Under a centrifuge's lid this surface surrounds the rotor's opening and keeps spills off the mains parts below; 3,000 a year, wiped with 70% ethanol. In mm from the rotor's axis (y forward, z above the housing's ledge), it lies in a recess x ±126.3, y −126.3 to 154.1, with hinge blocks at x ±60 to ±119 behind y −102; a gasket with lips 239 mm across grips the edge of a 232 mm mouth in a 2.6 mm groove over the ledge's 242 mm opening, 3.5 mm screws with heads 2.9 high enter the ledge at (±51.5, −115) and (±100, 130), and the lock's M4 screws pass at (±10.5, 145.5). The shut lid comes down to z 5.6, but is recessed 8 mm over (±100, 130) and round its striker, a 2×18 blade that passes down at (0, 135.5) and swings 3.6 mm forward on leaving; the lock's 108 N pull goes into the ledge.

The deck carries no lid load, so a 3 mm plate is enough. It is injection moulded in ABS V0, flame-retardant because mains parts lie below. The gasket's 2.6 mm groove squeezes the 3 mm edge by 0.4 mm and so seals on it.

The striker's slot is 5 x 24.5 mm at the top and narrows downward by 1° a side. At the plate's underside it leaves 1.4 mm on each flat side of the blade, 0.9 mm behind it and 5.4 mm in front, where the swing uses 3.6 mm. A kerb 4 mm high with a 1.5 mm wall surrounds the slot, so a spill on the deck does not run in.

On the plain surface the rear screws' heads would reach 3 + 2.9 = 5.9 mm and touch the lid at 5.6 mm. Recesses 1.2 mm deep bring them down to 4.7 mm.

The rear corners are cut away, 0.6 mm clear of the hinge blocks. Only 1.5 mm of plate remains between mouth and cut-out there, so the two rear screws hold the tongue between the blocks directly.

At the blocks' inner front corners the 0.6 mm gap is open between the gasket's lip, which ends 119.5 mm from the axis, and the ledge, which begins at 121 mm. On the left a spill would drip through close to the mains inlet's terminals, so the gap is filled to its full 3 mm depth with neutral-cure silicone along each block's front and inner side, once the blocks are screwed down. The gasket's lip covers the gap's corner and is turned up for this. The silicone must be cut before the deck can come out.

The part in CadQuery (millimetres):

```python
"""Deck. Here z counts from the bench: the housing's ledge, the brief's z 0, lies at 186."""

from math import radians, tan
import cadquery as cq

WIDTH, REAR, CORNER, WALL, DRAFT = 270, -135, 26, 3, 2
BOTTOM, LEDGE, DECK, RIM = 22, 186, 189, 195
CEILING = LEDGE - WALL
PLAY = 0.3
RIB = 1.5
CLEAR_ST = 4
CLEAR_M4 = 4.5
CORNER_SCREW = (100, 130)  # under the lid's 8 mm recess
DECK_SCREWS = [(s * x, y) for x, y in ((51.5, -115), CORNER_SCREW) for s in (-1, 1)]
RECESS_D = 10
RECESS = 1.2
MOUTH_R = 116
KERB_H = 4
LID_FRONT = 157
BLOCK_X0 = 60
BLOCK_X1 = 119
BLOCK_FRONT = -102
LOCK_Y = 133
STRIKER_Y = LOCK_Y + 2.5
LOCK_SCREWS = [(x, LOCK_Y + 12.5) for x in (-10.5, 10.5)]


def pad(x0, x1, y0, y1, z0, z1, taper=0.0, corner=0.0):
    """A block that rises or hangs from z0 to z1 and narrows by its taper."""
    height = abs(z1 - z0)
    grow = 0.0
    if taper < 0:  # a widening block is drawn from its wide end
        grow = height * tan(radians(-taper))
        z0, z1 = z1, z0
    plan = cq.Sketch().rect(abs(x1 - x0) + 2 * grow, abs(y1 - y0) + 2 * grow)
    if corner:
        plan = plan.vertices().fillet(corner + grow).reset()
    plane = cq.Plane(((x0 + x1) / 2, (y0 + y1) / 2, z0), (1, 0, 0), (0, 0, z1 - z0))
    return cq.Workplane(plane).placeSketch(plan).extrude(height, taper=abs(taper))


def lean_in(z):
    return (z - BOTTOM) * tan(radians(DRAFT))


def case(z0, z1, inset=0.0, front=LID_FRONT + lean_in(DECK), taper=DRAFT):
    """The drafted plan that housing, deck and lid share."""
    s = inset + lean_in(z0)
    return pad(s - WIDTH / 2, WIDTH / 2 - s, REAR + s, front - s, z0, z1, taper, CORNER - s)


def striker_slot(wall=0.0):
    """The slot, or with a wall the kerb that keeps spills out of it."""
    return pad(
        -2.5 - wall,
        2.5 + wall,
        STRIKER_Y - 10 - wall,
        STRIKER_Y + 14.5 + wall,
        DECK + KERB_H,
        DECK if wall else CEILING - 1,
        -1 if wall else 1,
        1 + wall,
    )


def block_seat(side, play):
    return pad(side * (BLOCK_X0 - play), side * (BLOCK_X1 + play), REAR, BLOCK_FRONT + play, LEDGE, RIM + 1, -0.5)


deck = case(LEDGE, DECK, WALL + PLAY).union(striker_slot(RIB)).cut(striker_slot())
for s in (-1, 1):
    deck = deck.cut(block_seat(s, 2 * PLAY))  # the gap round the block is filled with silicone at assembly
    deck = deck.cut(pad(s * BLOCK_X1, s * WIDTH, REAR, BLOCK_FRONT + 2 * PLAY, LEDGE, DECK, -0.5))

deck = (
    deck.copyWorkplane(cq.Workplane("XY", origin=(0, 0, DECK)))
    .pushPoints([(0, 0)])
    .hole(2 * MOUTH_R)
    .pushPoints(DECK_SCREWS)
    .cboreHole(CLEAR_ST + PLAY, RECESS_D, RECESS)
    .pushPoints(LOCK_SCREWS)
    .hole(CLEAR_M4 + 2 * PLAY)
)

result = deck
```
